Design the window over a two-digit red LED display on a bench heater's front panel. We build 200 machines a year with one window each, and no moulds.

Depths are from the front of the steel panel plate, which is 1.52 mm thick. Its opening is 34.4 x 26.4 mm with 3.2 mm corners. A 0.25 mm coloured film lies on the plate, with the same opening, and a clear film then runs unbroken over everything, so the window's face has to be level with the coloured film. The display is 25 x 19 mm, centred behind the opening, with its face at a depth of 4 mm; leave it untouched.

A hand may lean on the window with its full 50 N. Wet cloths and flux fumes reach only the clear film. The digits must read well in a lit workshop.

Red acrylic passes the light of the digits and darkens everything round them, which helps in a lit room. The window is milled from 3 mm sheet, so no mould is needed.

The front part, 34 x 26 mm, fills the opening with 0.2 mm all round and ends level with the coloured film. Behind the plate an ear projects 3 mm on the left and the right, 1.23 mm thick. The ears set the depth of the window and give the glue a flat face on the back of the plate. The rear face lies at 2.75 mm, 1.25 mm short of the display.

A push from the front pulls the ears off the plate, so the glue has to hold it: 50 N / (2 x 2.8 x 26 mm²) = 0.34 MPa on average, to be tested. The window bends most in its middle, with at most 50 x 37 / 4 / (26 x 3² / 6) = 12 MPa, well below what acrylic bears.

CAD program (CadQuery, mm):

```python
"""Display window."""

import cadquery as cq

T = 1.52  # thickness of the steel panel plate
OVERLAY_T = 0.25
WINDOW_W = 34
WINDOW_H = 26
WINDOW_R = 3
LENS_EAR, LENS_T, SMALL_R = 3, 3, 1  # cut from 3 mm sheet
LENS_BACK = OVERLAY_T - LENS_T
wide = WINDOW_W
high = WINDOW_H
r = WINDOW_R
gap = 0

window = (
    cq.Workplane("XY")
    .workplane(offset=-T - gap)
    .rect(wide, high)
    .extrude(gap + T + OVERLAY_T)
    .edges("|Z")
    .fillet(r)
)
ears = (
    cq.Workplane("XY")
    .workplane(offset=-T - gap)
    .rect(wide + 2 * LENS_EAR, high)
    .extrude(LENS_BACK + T)
    .edges("|Z")
    .fillet(SMALL_R)
)

result = window.union(ears)
```
